People hit an emergency stop button hard, and the one on this patrol robot sits in a thin plastic panel. A part behind the panel must take the blow into two upright ribs. Take x from the robot's middle, y forward from the panel's flat inner face, z up from the floor. The button's axis is at x = 67, z = 852, and its 22 mm threaded neck and nut clamp panel and part together. The ribs' inner faces are at x = ±132, with holes for M5 screws at y = 19, z = 767 and 799; from z = 815 up, each rib has a window there. Reckon with 200 N on the button. The place is dry, and 50 are needed a year.

The blow lands 65 mm from one rib, so the part works as a short beam: 200 × 199 × 65 / 264 = 9.8 N m. A wall 128 mm high and 4 mm thick keeps 105 mm of height beside the button's hole and bears about 35 MPa, well within 5052-H32.

It lies flat against the panel, so the button's nut clamps both and the plastic isn't bent. The 22.5 mm hole is the standard cut-out for such buttons.

Both ends are bent forward into 30 mm lips, whose lower 63 mm lie on the ribs, below the windows. Each has two 6.4 mm holes for pressed-in M5 nuts, so the screws go in from outside the ribs, where a key can reach. The button is 69 mm above the middle of the screws, which are 32 mm apart, so the upper one on the near rib takes 200 × 199 / 264 × (1/2 + 69 / 32) = 400 N across its axis, which an M5 screw bears easily. One laser-cut blank with two bends needs no tool of its own.

The model, in OpenSCAD:

```openscad
// Stop wall. Lies behind the button's panel, and takes a blow on the stop button into the ribs.
//
// x and z are the brief's; the panel's inner face, the brief's y = 0, is at y = -232 here.

$fn = 96;
eps = 0.01;

SIDES = [1, -1];  // right, left
CLINCH_HOLE = 6.4;  // M5 self-clinching nut
PANEL_HOLE = 22.5;  // IEC 60947-5-1 cut-out for buttons, 22.3 to 22.7
WALL = 3;
RECESS_BACK = -235;
STOP_AT = [67, RECESS_BACK, 852];
RIB_IN = 132;
// shelves and walls between the ribs: sheet, lip, screw from the outer face
TRAY_T = 4;
TRAY_LIP = 30;
TRAY_SCREW = 19;
STOP_WALL_Y = RECESS_BACK + WALL;
STOP_WALL_Z = [752, 880];

// from outside, through the ribs, into clinch nuts
STOP_SCREWS = [for (z = [15, 47]) [STOP_WALL_Y + TRAY_SCREW, STOP_WALL_Z[0] + z]];

// A block between x = -half and half, its two back corners rounded.
module round_backed(half, back, front, radius) {
    hull() {
        for (s = SIDES)
            translate([s * (half - radius), back + radius])
                circle(radius);
        translate([-half, front - 1])
            square([2 * half, 1]);
    }
}

// An upright wall between the ribs, its lips turned forward and pierced for clinch nuts.
module cross_wall(back, span, screws) {
    lip = back + TRAY_LIP;
    difference() {
        translate([0, 0, span[0]])
            linear_extrude(span[1] - span[0])
                difference() {
                    round_backed(RIB_IN, back, lip, 2 * TRAY_T);
                    round_backed(RIB_IN - TRAY_T, back + TRAY_T, lip + eps, TRAY_T);
                }
        for (s = SIDES, p = screws)
            translate([s * RIB_IN, p[0], p[1]])
                rotate([0, 90, 0])
                    cylinder(d = CLINCH_HOLE, h = 10, center = true);
    }
}

difference() {
    cross_wall(STOP_WALL_Y, STOP_WALL_Z, STOP_SCREWS);
    translate(STOP_AT)
        rotate([90, 0, 0])
            cylinder(d = PANEL_HOLE, h = 24, center = true);
}
```
